A delivery robot's battery stands in an open trough on the floor plate. One strap at each end keeps it from sliding and from lifting.

- Battery: 122 mm wide, 170 mm high, 6.5 kg, plastic case.
- Datum: the trough's floor, and an upright plane 0.5 mm off the battery's end face.
- Two M5 threads in the floor, on the battery's centre line, 15 and 29 mm out from that plane.
- A 3 mm foam pad goes on top of the battery and should end up squeezed to 2 mm.
- One end face has two sockets that stand 10 mm proud; 50 mm between them is free.
- Load: the battery's own weight in any direction, as when the robot is laid down for transport.
- A plate crosses 194 mm above the trough's floor, so the strap is drawn off endways when the battery is changed.
- Dry, indoors. 4,000 a year.

One piece has to block the battery endways and hold its top, so I bend flat bar to a Z: a foot on the floor, an upright against the end, a hook over the top. Mild steel bar, 40 x 3 mm, passes between the sockets with 5 mm on each side and needs only punching and two bends. Zinc keeps it from rusting.

The worst case is the robot lying on its end, with 64 N on one strap. Taken at half the battery's height, that is 64 x 85 = 5.4 N m at the foot. Across its first hole the modulus is 34.5 x 3² / 6 = 52 mm³, so the stress is 105 MPa, less than half of yield.

The strap is 175 mm high: 170 for the battery, 2 for the squeezed foam, 3 for itself. The hook reaches 50 mm in, which gives the pad room. The foot is 38 mm long, with two 5.5 mm holes in line.

CAD program (build123d, mm):

```python
"""Battery strap. It stands against an end of the battery, at x = 0, and hooks over its top."""

import math
from build123d import *

CLEAR = {3: 3.4, 4: 4.5, 5: 5.5, 6: 6.6, 10: 10.5}  # ISO 273 clearance holes
SHEET, THICK_SHEET = 2, 3
BATTERY = (244, 122, 170)
PAD_T = 2
STRAP_W, STRAP_FOOT, STRAP_HOOK, STRAP_HOLES = 40, 38, 50, (15, 29)


def tan(degrees):
    return math.tan(math.radians(degrees))


def peg(point, way, d, length, draft=0.0):
    """A boss or a core pin; with draft it grows along its way."""
    plane = Plane(origin=point, z_dir=way)
    return Solid.make_cone(d / 2, d / 2 + length * tan(draft), length, plane) if draft else Solid.make_cylinder(d / 2, length, plane)


def prism(plane, points, length, rounds=(), taper=0):
    """A polygon drawn out along the plane's normal; rounds: (corner, radius)."""
    with BuildPart() as part:
        with BuildSketch(plane) as outline:
            with BuildLine():
                Polyline(*points, close=True)
            make_face()
            for k, radius in rounds:
                fillet(outline.vertices().sort_by_distance((*points[k], 0))[0], radius)
        extrude(amount=length, dir=plane.z_dir, taper=taper)
    return part.part


def folded(plane, line, width, t=SHEET):
    """Sheet bent along a middle line, at an inside radius of one thickness; it lies half its width to each side of the plane."""
    ways = [(Vector(b) - Vector(a)).normalized() for a, b in zip(line, line[1:])]
    normals = [Vector(-w.Y, w.X) for w in ways]
    mitres = [normals[0], *((a + b) / (1 + a.dot(b)) for a, b in zip(normals, normals[1:])), normals[-1]]
    left, right = ([tuple(Vector(p) + m * (s * t / 2))[:2] for p, m in zip(line, mitres)] for s in (1, -1))
    turns = [a.cross(b).Z > 0 for a, b in zip(ways, ways[1:])]
    rounds = [(k, t if turn else 2 * t) for k, turn in enumerate(turns, 1)] + [(2 * len(line) - 1 - k, 2 * t if turn else t) for k, turn in enumerate(turns, 1)]
    return prism(plane.offset(-width / 2), left + right[::-1], width, rounds)


def upright_holes(spots, d, z0, z1):
    return [peg((x, y, z0 - 1), (0, 0, 1), d, z1 - z0 + 2) for x, y in spots]


STRAP_H = BATTERY[2] + PAD_T + THICK_SHEET

t = THICK_SHEET / 2
with BuildPart() as part:
    add(folded(Plane.XZ, [(STRAP_FOOT, t), (t, t), (t, STRAP_H - t), (-STRAP_HOOK, STRAP_H - t)], STRAP_W, THICK_SHEET))
    add(upright_holes([(x, 0) for x in STRAP_HOLES], CLEAR[5], 0, THICK_SHEET), mode=Mode.SUBTRACT)

result = part.part
```
